- Top cover of a 1.5 m wide rotary tiller. It stops soil and stones thrown up by the blades and ties the frame together.
- It lies on two square tubes, 70 mm wide and 1,524 mm long, whose centres are 560 mm apart. Datum: midway between them, on the tiller's centre line.
- An 8 mm end plate is welded across the tubes at each end. It runs along the cover's whole short edge and stands 3 mm above its top.
- The drive gearbox's leg, 184 mm fore and aft by 100 mm across, passes down through the datum.
- The gearbox stands on its own 10 mm saddle plate, which lies on the cover and reaches over both tubes. Four M16 bolts go through both, at ±120 mm fore and aft and ±108 mm across.
- The blades' tips pass 50 mm below at 5.7 m/s.
- The tractor's lift limits the weight.
- 10 needed a year.

The saddle plate carries the gearbox from tube to tube, so this cover needn't. It has to stop stones and stiffen the frame in its own plane, and a flat sheet does both.

I use 3 mm S355, laser-cut and welded to the tubes. It weighs 22 kg; at the saddle's 10 mm it would be 73 kg, all of it hanging behind the tractor. The sheet measures 630 × 1,524 mm, flush with the tubes' outer faces and their ends, so the edges can be welded along their whole length.

The slot for the gearbox's leg is 196 × 132 mm with 8 mm corners. That leaves 6 mm fore and aft and 16 mm at the sides, so the gearbox goes in from above although the welded frame has moved a little. Four 17.5 mm holes let the M16 bolts through to nuts below.

The part in OpenSCAD (millimetres):

```openscad
// Hood. x runs rearward from the tractor's rear axle, so the brief's datum lies at x = 1555 (TILLER_X), y = 0; the underside is z = 0.

$fn = 96;

SIDES = [-1, 1];  // left, right
CLEAR_16 = 17.5;

TILLER_X = 1555;
HOOD_T = 3;
BEAM_PITCH = 560;
FRAME_Y = 762;
HOOD_X = [TILLER_X - BEAM_PITCH / 2 - 35, TILLER_X + BEAM_PITCH / 2 + 35];
LEG_HALF = [92, 50];
HEAD_BOLTS = [for (a = SIDES, b = SIDES) [TILLER_X + a * 120, b * 108]];

module rounded(size, radius) {
    offset(r = radius)
        offset(delta = -radius)
            square(size, center = true);
}

module leg_slot(clear) {
    translate([TILLER_X, 0])
        rounded([2 * (LEG_HALF[0] + clear), 2 * (LEG_HALF[1] + 10 + clear)], 8);
}

linear_extrude(height = HOOD_T)
    difference() {
        translate([HOOD_X[0], -FRAME_Y])
            square([HOOD_X[1] - HOOD_X[0], 2 * FRAME_Y]);
        leg_slot(6);
        for (p = HEAD_BOLTS)
            translate(p)
                circle(d = CLEAR_16);
    }
```
